- Closes a small gearbox on the side away from the wheel. Depths run from the joint face; the output axis is x = 0.
- Output shaft 5.45 mm, running out through this half to depth 18.4; a loose gear's thrust face at depth 3.4.
- Steel pin, 2 mm, at x = −11.9, ending at depth 6.5 to 7.5. Crown gear on it: 5 mm hub face at 4.7, web's back at 4.3.
- The motor's pinion presses the crown into this half, 6.4 from its pin.
- Motor: along x in the joint face, 20 across, 15 over flats, front at x = −26.3, with a 6 mm boss on it, 1.6 long. Its strap: 0.5 thick, at depth 8.6, 3.4 mm opening at x = −32.1.
- Other half: spigots 3.6 mm across, 1.6 high, at x = 8.1, y = ±8.05, with pilots for 2 mm tapping screws (heads 3.8).
- Mounting bracket: flat, at depth 9.4; M3 bolts at x = −20.5, y = ±8.75.
- 10,000 are needed yearly.

The gears' end positions are set here, so the bosses matter most. One rises from the floor to depth 3.5 and leaves the loose gear 0.1 mm. Its bore, 5.9 mm long, also carries the shaft, but only at the outer end: for draft it widens inward from 5.65 to 5.86 mm. The other rises to 4.72 under the crown's hub, and its hole runs to depth 8, so even the longest pin never bottoms.

The pinion pushes at 6.4 mm, well outside the hub's 2.5 mm radius, and would rock the crown out of mesh. A rib 4 × 1.1 mm stands right behind that point, 0.05 mm from the web.

The corner bosses stop at 1.6 mm to take the spigots. Pockets from outside sink the screw heads to depth 2.8, so short screws reach the pilots. Two ribs in the neck press on the motor's flat, and a hook outside takes the strap.

It is moulded in ABS with 1.2 mm walls, 1 mm round the motor, parted at the joint face. All bosses are drafted toward it.

The part in build123d (millimetres):

```python
"""Inner case."""

from math import radians, tan
from build123d import *

UP = (Align.CENTER, Align.CENTER, Align.MIN)
DOWN = (Align.CENTER, Align.CENTER, Align.MAX)
SIDES = (-1, 1)  # left, right
DRAFT = 1
FINE_DRAFT = 0.6  # ribs, bores and seats
CASE_FRONT, CASE_REAR, CASE_W, CASE_T = -26.3, 11.3, 22.5, 18.8  # a TT gear motor's case
CASE_WALL, CASE_CORNER, CASE_EDGE = 1.2, 3, 0.8
CASE_FLOOR = CASE_T / 2 - CASE_WALL
BOLT_X, BOLT_PITCH, BOLT_HOLE = -20.5, 17.5, 3.1
NECK_END, NECK_R, NECK_T = -37.5, 11.1, 17.2
HOOK_X, HOOK_L, HOOK_W = -33.5, 2.8, 2.8  # the strap's hooks
LUG_X, LUG_W, LUG_T, LUG_HOLE = 14.3, 5.4, 3, 2.8
CASE_SCREW_X, CASE_SCREW_Y, CASE_SCREW_Z = 8.1, 8.05, -2.8
SPIGOT_D, SPIGOT_H = 3.6, -CASE_SCREW_Z - CASE_WALL
SHAFT_D = 5.45
JOURNAL_D, JOURNAL_BOSS_D = SHAFT_D + 0.2, 8  # the bores that the shaft runs in, greased
PIN_D = 2
PIN_L = 18
PIN_GRIP = 0.03
PIN_SEAT, PIN_SPARE, PIN_FLOOR = 2.8, 1, 1  # an ISO 2338 pin, 17.5 to 18.5 long, bottoms in the outer seat and never in the inner
PIN_Z = CASE_FLOOR + PIN_SEAT - PIN_L
GRIP_RIB_Y, GRIP_RIB_W, GRIP_RIB_L, MOTOR_GRIP = 3.5, 0.8, 9, 0.03  # ribs in the neck press on the motor's flats
MODULE = 0.5
SMALL_TEETH, LARGE_TEETH = 12, 36  # crown to second gear, and third gear to output
CENTRE_TRIM = 0.1  # under load the gears stand apart by the play in their bores, so the pin stands closer
PIN_X = CENTRE_TRIM - MODULE * (SMALL_TEETH + LARGE_TEETH) / 2
GEAR_ROOM = 9.58  # radius kept free for the large wheels
END_FLOAT = 0.1
CROWN_Z = (-4.7, -4.3, -3.05, 1.9)  # hub, web, pinion, top
CROWN_TIPS = ((5.9, -2), (6.4, -1.87), (6.9, -1.95))  # radius and height; the contact ratio is 1.28, and 1.07 with 0.15 lost to play
CROWN_FLOAT = 0.02  # the teeth press the crown onto its boss, so it is meshed there
BACKING_L, BACKING_T, BACKING_GAP = 4, 1.1, 0.05  # a rib behind the mesh stops the crown rocking on its pin
SECOND_Z = (-3.4, -1.2, 1.4, 5.2)  # hub, wheel, pinion, top
PIN_HUB_D = 5
MOTOR_D = 20
MOTOR_FLATS = 15
MOTOR_BOSS_D = 6
STRAP_T = 0.5


def lean(height, angle=FINE_DRAFT):
    """How far a drafted wall leans over a height."""
    return height * tan(radians(angle))


def flatted(d, flats):
    """A circle with two flats, which face +y and -y."""
    with BuildSketch(mode=Mode.PRIVATE) as section:
        Circle(d / 2)
        Rectangle(d + 1, flats, mode=Mode.INTERSECT)
    return section.sketch


BOLTS = [(BOLT_X, s * BOLT_PITCH / 2) for s in SIDES]
CASE_SCREWS = [(CASE_SCREW_X, s * CASE_SCREW_Y) for s in SIDES]


def case_plan(inset):
    with BuildSketch(mode=Mode.PRIVATE) as plan:
        with Locations(((CASE_FRONT + CASE_REAR) / 2, 0)):
            Rectangle(CASE_REAR - CASE_FRONT - 2 * inset, CASE_W - 2 * inset)
        fillet(plan.vertices().group_by(Axis.X)[-1], CASE_CORNER - inset)
        fillet(plan.vertices().group_by(Axis.X)[0], CASE_WALL + 0.4 - inset)
    return plan.sketch


def case_outside(outer):
    """The solid form of a half, with all that is seen from outside."""
    with BuildPart() as neck:
        extrude(Plane.YZ.offset(NECK_END - 1) * flatted(2 * NECK_R, NECK_T), amount=CASE_FRONT - NECK_END + 3)
        with BuildSketch():
            with Locations((NECK_END, 0)):
                Rectangle(20, 2 * CASE_W, align=(Align.MIN, Align.CENTER))
        extrude(amount=CASE_T, taper=DRAFT, mode=Mode.INTERSECT)
    with BuildPart() as half:
        extrude(case_plan(0), amount=CASE_T / 2, taper=DRAFT)
        fillet(half.edges().group_by(Axis.Z)[-1], CASE_EDGE)
        add(neck.part)
        with BuildSketch(Plane.XZ):  # hook: a ramp toward the motor's end, a square face behind
            foot = NECK_T / 2 - 0.3
            Polygon((HOOK_X, foot), (HOOK_X + HOOK_L, foot), (HOOK_X + HOOK_L, NECK_T / 2 + STRAP_T), (HOOK_X + 1.4, NECK_T / 2 + STRAP_T), (HOOK_X, NECK_T / 2), align=None)
        extrude(amount=HOOK_W / 2, both=True)
        with BuildSketch():
            with Locations((LUG_X - 1.5, 0)):
                SlotCenterToCenter(3, LUG_W)
            with Locations((LUG_X, 0)):
                Circle(LUG_HOLE / 2, mode=Mode.SUBTRACT)
        extrude(amount=LUG_T / 2)
        if outer:
            with Locations((0, 0, CASE_T / 2)):
                Cylinder(JOURNAL_BOSS_D / 2, 0.6, align=UP)
            with Locations((PIN_X, 0, CASE_T / 2)):
                Cone(2.1, 2, PIN_SEAT + PIN_FLOOR - CASE_WALL, align=UP)  # closes the pin's seat
        else:
            with Locations(*[(x, y, -CASE_SCREW_Z) for x, y in CASE_SCREWS]):
                Cone(2, 2 + lean(CASE_T / 2), CASE_T / 2, align=UP, mode=Mode.SUBTRACT)
    return half.part


def boss(d, bottom, reach=(0, 0)):
    """A drafted boss that hangs from a half's floor; reach: how far it runs on in x and y, into the walls."""
    with BuildPart(mode=Mode.PRIVATE) as post:
        with BuildSketch(Plane.XY.offset(CASE_FLOOR)):
            if any(reach):
                with Locations((reach[0] / 2, reach[1] / 2)):
                    RectangleRounded(d + abs(reach[0]), d + abs(reach[1]), d / 2 - 0.1)
            else:
                Circle(d / 2)
        extrude(amount=bottom - CASE_FLOOR, taper=DRAFT)
    return post.part


outer = False

bulkhead = CASE_FRONT + CASE_WALL
with BuildPart() as room:
    extrude(case_plan(CASE_WALL), amount=CASE_FLOOR, taper=DRAFT)
    for side, bolt, screw in zip(SIDES, BOLTS, CASE_SCREWS):
        with Locations(bolt):
            add(boss(BOLT_HOLE + 2.4, 0, (0, 3 * side)), mode=Mode.SUBTRACT)
        with Locations(screw):
            add(boss(3.9 if outer else 6.4, 0 if outer else SPIGOT_H, (3, 3 * side)), mode=Mode.SUBTRACT)
    if not outer:
        add(boss(JOURNAL_BOSS_D + 0.4, END_FLOAT - SECOND_Z[0]), mode=Mode.SUBTRACT)
        with Locations((PIN_X, 0)):
            add(boss(PIN_HUB_D, CROWN_FLOAT - CROWN_Z[0]), mode=Mode.SUBTRACT)
        with BuildSketch(Plane.XY.offset(CASE_FLOOR)):
            with Locations((PIN_X - CROWN_TIPS[1][0], 0)):
                SlotOverall(BACKING_L, BACKING_T, rotation=90)
        extrude(amount=BACKING_GAP - CROWN_Z[1] - CASE_FLOOR, taper=FINE_DRAFT, mode=Mode.SUBTRACT)
with BuildPart() as cradle:
    extrude(Plane.YZ.offset(NECK_END - 1) * flatted(MOTOR_D + 0.2, MOTOR_FLATS + 0.2), amount=CASE_FRONT - NECK_END + 2)
    with BuildSketch():
        with Locations((CASE_FRONT + 0.06, 0)):
            Rectangle(20, 2 * CASE_W, align=(Align.MAX, Align.CENTER))
    extrude(amount=CASE_T, taper=FINE_DRAFT, mode=Mode.INTERSECT)
    with Locations(*[((NECK_END + CASE_FRONT) / 2, s * GRIP_RIB_Y, MOTOR_FLATS / 2 - MOTOR_GRIP) for s in SIDES]):
        Box(GRIP_RIB_L, GRIP_RIB_W, CASE_WALL, align=UP, mode=Mode.SUBTRACT)
with BuildPart() as half:
    add(case_outside(outer))
    add(room.part, mode=Mode.SUBTRACT)
    add(cradle.part, mode=Mode.SUBTRACT)
    with Locations(Location((bulkhead, 0, 0), (0, 90, 0))):
        Cylinder(MOTOR_BOSS_D / 2 + 0.05, 3 * CASE_WALL, mode=Mode.SUBTRACT)
    with Locations(*BOLTS):
        Cone(BOLT_HOLE / 2 + lean(CASE_T / 2), BOLT_HOLE / 2, CASE_T / 2, align=UP, mode=Mode.SUBTRACT)
    Cone(JOURNAL_D / 2 + lean(CASE_T / 2, DRAFT), JOURNAL_D / 2 - lean(1, DRAFT), CASE_T / 2 + 1, align=UP, mode=Mode.SUBTRACT)
    with Locations((PIN_X, 0)):
        Cylinder((PIN_D - PIN_GRIP) / 2, PIN_Z + PIN_L if outer else PIN_SPARE - PIN_Z, align=UP, mode=Mode.SUBTRACT)
        with Locations((0, 0, CASE_FLOOR if outer else CROWN_FLOAT - CROWN_Z[0])):
            Cone(PIN_D / 2 + 0.2, (PIN_D - PIN_GRIP) / 2, 0.3, align=UP, mode=Mode.SUBTRACT)
    with Locations(*CASE_SCREWS):
        if outer:
            Cone(SPIGOT_D / 2 - lean(SPIGOT_H, DRAFT), SPIGOT_D / 2, SPIGOT_H, align=DOWN)  # stands in the other half's corner
        r = 0.8 if outer else 1.1  # pilot and clearance hole
        with Locations((0, 0, CASE_FLOOR)):
            Cone(r + lean(SPIGOT_H + 1), r - lean(CASE_FLOOR - 1), CASE_FLOOR + SPIGOT_H, align=DOWN, mode=Mode.SUBTRACT)
    if outer:
        with Locations((0, 0, CASE_FLOOR)):
            Cone(GEAR_ROOM + lean(CASE_FLOOR + SPIGOT_H), GEAR_ROOM, CASE_FLOOR + SPIGOT_H, align=DOWN, mode=Mode.SUBTRACT)

result = half.part
```
